A robot's arm is posed by hand and held by friction, and this piece is the arm's half of the shoulder pivot. It is fixed in a PVC pipe bend whose socket is 25.1 mm across and 19 mm deep; measured from the socket's bottom, a cork washer (17 bore, 24 outside, 1 thick) lies from 16 to 17 mm, and beyond it comes a fixed bush with a 16.0 mm bore 14.5 mm deep, then a 2.5 mm floor with a 9 mm hole. A spring of 9.0 mm inside diameter stands on that floor and must be held at 15 mm length, where it pushes with 110 N. A 4.2 × 19 mm tapping screw with a captive washer, 12 mm across and 1 mm thick, holds it there. Lifting the robot by the arm adds 24.5 N, acting 32 mm behind the washer's seat. Build rate: twenty a year, for indoor use.

It must bond to a PVC socket and run true in a bush, so it is turned from PVC rod. Stem, journal and brake face come from one set-up, which keeps the face square to the axis.

The 25 mm body is 16 mm long, which puts its face against the washer, just inside the socket's mouth. Its back is hollowed 16 mm across and 10 mm deep.

The journal is 15.9 mm, 0.1 mm under the bush, and stops 1 mm short of the floor so that only the washer takes the thrust. At its root, lifting gives 24.5 × 32 / 395 mm³ = 2 MPa.

An 8.4 mm stem passes the floor and centres the spring. It ends 33 mm from the brake face. A screw with a washer seats hard on that end, so the spring is always 15 mm long and its force needs no adjusting. The 3.4 mm pilot, 20 mm deep, gives the screw a long thread, which keeps the steady pull on the plastic low.

The model, in build123d:

```python
"""Shoulder stub. z = 0 is the brake face, 16 mm from the socket's bottom; below it the body fills the bend's socket as a pipe would."""

from build123d import *

DOWN = (Align.CENTER, Align.CENTER, Align.MAX)
lead_in = 0.5
pipe_d = 25
bush_l = 17
journal_d = 16
journal_l = 13.5
journal_play = 0.1
stem_d = 8.4
stem_pilot = 3.4
stem_pilot_l = 20
spring_l = 15
stub_l, stub_hollow_d, stub_hollow_l = 16, 16, 10
friction_t = 1
stem_end = bush_l + spring_l


def pivot_journal(clearance, washer_t):
    """Journal and stem, up from the face that presses on the washer. The screw seats hard on the stem's end."""
    radius, step, end = (journal_d - clearance) / 2, washer_t + journal_l, washer_t + stem_end
    with BuildPart(mode=Mode.PRIVATE) as journal:
        with BuildSketch(Plane.XZ):
            Polygon((0, 0), (radius, 0), (radius, step - lead_in), (radius - lead_in, step), (stem_d / 2, step), (stem_d / 2, end - lead_in),
                    (stem_d / 2 - lead_in, end), (0, end), align=None)
        revolve(axis=Axis.Z)
        with Locations((0, 0, end)):
            Hole(stem_pilot / 2, stem_pilot_l)
    return journal.part


with BuildPart() as stub:
    Cylinder(pipe_d / 2, stub_l, align=DOWN)
    chamfer(stub.edges().sort_by(Axis.Z)[0], lead_in)
    with Locations(Plane.XY.offset(-stub_l).reverse()):
        Hole(stub_hollow_d / 2, stub_hollow_l)
    add(pivot_journal(journal_play, friction_t))

result = stub.part
```
